Inside a cold plate, something thin has to part the fins from the ducts above them. Datum: plan centre, x lengthwise.

It lies in a room 59 x 53 with R3.5 corners, in a copper body. Below are copper fins running along x, 50 long: 88 channels, each 0.35 wide, over a total width of 44.15. Open galleries surround them. Above are a feed duct at x 0, 8 wide and 48 long across the room, and a return duct at x 16, 10 wide and as long as the room is wide. Beyond y ±15 the rest of the roof is solid.

Coolant at 1.5 l/min must drop into the middle of every channel in even shares, then rise from the side galleries into the return, nowhere above 1.5 m/s. Height is short: 0.55 at most, filler included. An assembler must not be able to lay it in wrongly. 20,000 a year.

Copper strip 0.5 thick matches its neighbours in the braze and in the loop. The sheet is 58.5 x 52.5, which leaves 0.25 play a side.

A slot 44.5 long crosses all 88 channels. Its width of 0.8 balances two needs. A narrow slot has a loss of its own, which evens out the shares; but at 0.5 the liquid would enter the channels at 25 cm³/s over 88 x 0.35 x 0.5 mm², or 1.6 m/s. At 0.8 it enters at 1.0 m/s.

Two notches, 10 wide, open the side galleries to the return duct. Two more mirror them at x −16, where they lie blind under the solid roof. The sheet is therefore the same whichever way it is turned or flipped.

Slot and outline are stamped in one stroke of a compound die, and the notches have R1 corners for it.

The part in CadQuery (millimetres):

```python
"""Flow sheet. Symmetric, so that it works whichever way it is laid in: two outlets open into the return, the other two lie blind under the roof."""

import cadquery as cq

PORT_X = 16
ROOM_L, ROOM_W, POCKET_R = 59, 53, 3.5  # wet room: the fins and a gallery round them
RETURN_W = 10
PLAY = 0.25  # a side, of the stamped pieces in their seats
FIN_T = 0.15
FINS = 89
FIN_PITCH = 0.5  # wide enough that the filler at the brazed tips leaves the channels open
FIELD_W = (FINS - 1) * FIN_PITCH + FIN_T
SHEET_L, SHEET_W, SHEET_R, SHEET_T = ROOM_L - 2 * PLAY, ROOM_W - 2 * PLAY, POCKET_R - PLAY, 0.5
SLOT_L, SLOT_W, OUTLET_R = 44.5, 0.8, 1  # the inlet slot crosses every channel, and is narrow so that they share the flow evenly

# outlets over the side galleries
outlets = (
    cq.Workplane("XY")
    .rarray(2 * PORT_X, ROOM_W, 2, 2)
    .rect(RETURN_W, ROOM_W - FIELD_W)
    .extrude(SHEET_T)
)

# inlet across the fins
inlet = cq.Workplane("XY").slot2D(SLOT_L, SLOT_W, 90).extrude(SHEET_T)

sheet = (
    cq.Workplane("XY")
    .rect(SHEET_L, SHEET_W)
    .extrude(SHEET_T)
    .edges("|Z")
    .fillet(SHEET_R)
    .cut(outlets)
    .edges("|Z")
    .filter(lambda e: abs(e.Center().x) < SHEET_L / 2 - SHEET_R - OUTLET_R)
    .fillet(OUTLET_R)
    .cut(inlet)
)

result = sheet
```
